Wheel centre for a small floor robot, joining a soft tyre to a clamping collet. All places are in mm along the axle from the tyre's middle plane, outward positive.
- The tyre is hollow. Its two beads, 29.25 across inside, sit from 6.5 to 8.3 on either side, and must not slip toward each other.
- The collet has a hexagonal head, 10 across flats, from -14 to -9. It must drive and centre this part. An 8 mm thread follows, up to 1.
- A hand nut screws on from outside. Its sleeve, 11.6 across, reaches -5.3 and may go 1.2 deeper when retightened. Its wings sweep 22 across from 4.2 outward, and fingers must reach them.
- A fixed bearing ends at -16.1.
- The wheel carries 15 N and up to 0.1 N m.
- 30,000 a year are needed.

The nut needs room inside the wheel, so the hub is a deep dish with its web at the back. The web lies from -8.3 to -6.5, which leaves exactly the 1.2 mm that the nut may still travel. The dish is at least 25.4 mm across and clears the 22 mm wings, whose outer part stands beyond the rim at 8.3 for the fingers.

I mould it in PA6, which takes a press fit without cracking. A boss 14.4 mm across reaches back to -12.6. Its hexagonal socket is 9.91 mm across flats and holds the collet's head over 3.6 mm, with a lead-in for pressing. The hexagon centres the hub, so the 9 mm bore beyond it only has to clear the thread.

The tyre's beads stretch onto seats 30 mm across. Between them a ridge rises to 32 mm and ends 0.1 mm short of each bead, which keeps them apart. The mould parts on this ridge, where the tyre hides the line.

The part in CadQuery (millimetres):

```python
"""Hub."""

import math
import cadquery as cq

LEAD_IN = 0.3
TYRE_W = 18.2
RIM_D = 30
TYRE_WALL = 2.6
RIM_W, RIM_T, RIM_LIP, RIM_RIDGE = 16.6, 1.8, 1, 1
WEB_Z = RIM_T - RIM_W / 2  # its outer face
HUB_BOSS_D, HUB_BOSS_Z, HUB_BORE = 14.4, -12.6, 9  # the bore clears the M8 thread (ISO 273); the hexagon centres the hub
COLLET_HEX = 10
COLLET_PRESS = 0.09
COLLET_HEAD_Z = (-14, -9)

BEAD_Z = TYRE_W / 2 - TYRE_WALL


def make_hub():
    """A deep dish."""
    seat, w, inner, boss = RIM_D / 2, RIM_W / 2, RIM_D / 2 - RIM_T - 0.5, HUB_BOSS_D / 2
    ridge = BEAD_Z - 0.1  # keeps the tyre's beads apart
    section = [
        (seat, w - 0.3), (seat - 0.3, w), (inner + 0.2, w - RIM_LIP), (inner, WEB_Z), (HUB_BORE / 2, WEB_Z),
        (HUB_BORE / 2, HUB_BOSS_Z), (boss, HUB_BOSS_Z), (boss + 0.1, -w),
        (seat - 0.4, -w), (seat, -w + 0.4), (seat, -ridge), (seat + RIM_RIDGE - 0.1, -ridge + 0.3), (seat + RIM_RIDGE, 0), (seat + RIM_RIDGE - 0.1, ridge - 0.3), (seat, ridge)]
    across_flats = COLLET_HEX - COLLET_PRESS
    across_corners = across_flats / math.cos(math.pi / 6)
    mouth_corners = (across_flats + 2 * LEAD_IN) / math.cos(math.pi / 6)
    start, end = COLLET_HEAD_Z
    socket = (
        cq.Workplane("XY", origin=(0, 0, start))
        .polygon(6, across_corners)
        .extrude(end - start)
    )
    lead_in = (
        cq.Workplane("XY", origin=(0, 0, HUB_BOSS_Z))
        .polygon(6, mouth_corners)
        .workplane(offset=LEAD_IN)
        .polygon(6, across_corners)
        .loft(ruled=True)
    )
    return (
        cq.Workplane("XZ")
        .polyline(section)
        .close()
        .revolve(360, (0, 0), (0, 1))
        .cut(socket)
        .cut(lead_in)
    )


result = make_hub()
```
